The valve hatch of a dredging robot has a flat steel lid, 3.4 mm thick and weighing 7.6 kg. Fitters lift it off by two grips, one near each end.

- Space for a gloved hand: at least 105 mm wide and 40 mm deep.
- One grip must carry the whole lid, 75 N, if the other is let go.
- It is fixed to the lid for good, without piercing it, because the lid keeps mud off the valves.
- No edges that catch hoses or weed.
- Washed down and knocked about in wet mud. 120 a year.

A bent round rod, welded by both ends to the lid, needs no holes and has no edges. It is S235 like the lid, so it welds and paints with it.

The rod is 9.5 mm thick. Its legs stand 130 mm apart and its top 50 mm high, on centre lines. Inside, that leaves 120 mm by 45 mm for the glove. The corners are bent to 20 mm on the centre line, about twice the rod's diameter, which an ordinary bender makes without flattening it.

With the whole lid on one grip, and the corners counted as hinges, the bar bends with 75 × 130 / 4 = 2.4 N m. Its modulus is 85 mm³, so the stress is 29 MPa. A thinner rod would carry the lid too, but this one is easier to hold in gloves and to weld.

The part in CadQuery (millimetres):

```python
"""Lid handle."""

import cadquery as cq

HANDLE_D = 9.525
HANDLE_L = 130
HANDLE_H = 50
HANDLE_BEND = 20

path = (
    cq.Workplane("XZ")
    .moveTo(-HANDLE_L / 2, 0)
    .lineTo(-HANDLE_L / 2, HANDLE_H - HANDLE_BEND)
    .radiusArc((-HANDLE_L / 2 + HANDLE_BEND, HANDLE_H), HANDLE_BEND)
    .lineTo(HANDLE_L / 2 - HANDLE_BEND, HANDLE_H)
    .radiusArc((HANDLE_L / 2, HANDLE_H - HANDLE_BEND), HANDLE_BEND)
    .lineTo(HANDLE_L / 2, 0)
)

result = (
    cq.Workplane("XY", origin=(-HANDLE_L / 2, 0, 0))
    .circle(HANDLE_D / 2)
    .sweep(path)
)
```
